- Keeps a motor's metal end from touching the circuit board beneath it in a very small servo.
- Datum: the board's short edge, on its centre line. The board is 6.5 mm wide.
- The motor is 4 mm across, with a 0.16 mm chamfer round its end. Its axis stands 0.75 mm in from the edge, and its end face 0.25 mm above the board. The board lies loose on its ledges and can lift 0.12 mm.
- A wire hole, 0.4 mm across, lies 2.2 mm in from the edge and 2.35 mm off the centre line. It must stay open for solder.
- No load; 4.8 V at most; up to 55 °C outside, warmer at the motor.
- It goes on after the board is soldered, and must stay put by itself.
- 200,000 a year.

A gap of 0.25 mm leaves room for a film and little else. Self-adhesive PET, 0.1 mm thick, insulates far more than 4.8 V and keeps 0.15 mm free under the motor, or 0.03 mm when the board lifts. A film thicker than 0.13 mm would then touch.

The motor overhangs the board as far as 2.75 mm from the edge. A piece 2.7 mm long, set 0.05 mm in, ends exactly there. Its width of 3.6 mm nearly matches the 3.68 mm end face inside the chamfer, and stops 0.35 mm short of the wire hole.

The corners are rounded to 0.5 mm. That leaves small slivers under the motor uncovered near the board's edge, so no bare copper should lie there. A plain outline like this is kiss-cut on its liner with an etched flexible die; steel rule is hard to bend so small.

CAD program (CadQuery, mm):

```python
"""Insulating film. The origin is the film's centre, 1.4 mm in from the board's short edge; x runs along that edge, and the adhesive side is at z = 0."""

import cadquery as cq

BOARD_R = 0.5
FILM_W = 3.6
FILM_L = 2.7
FILM_T = 0.1

result = (
    cq.Workplane("XY")
    .rect(FILM_W, FILM_L)
    .extrude(FILM_T)
    .edges("|Z")
    .fillet(BOARD_R)
)
```
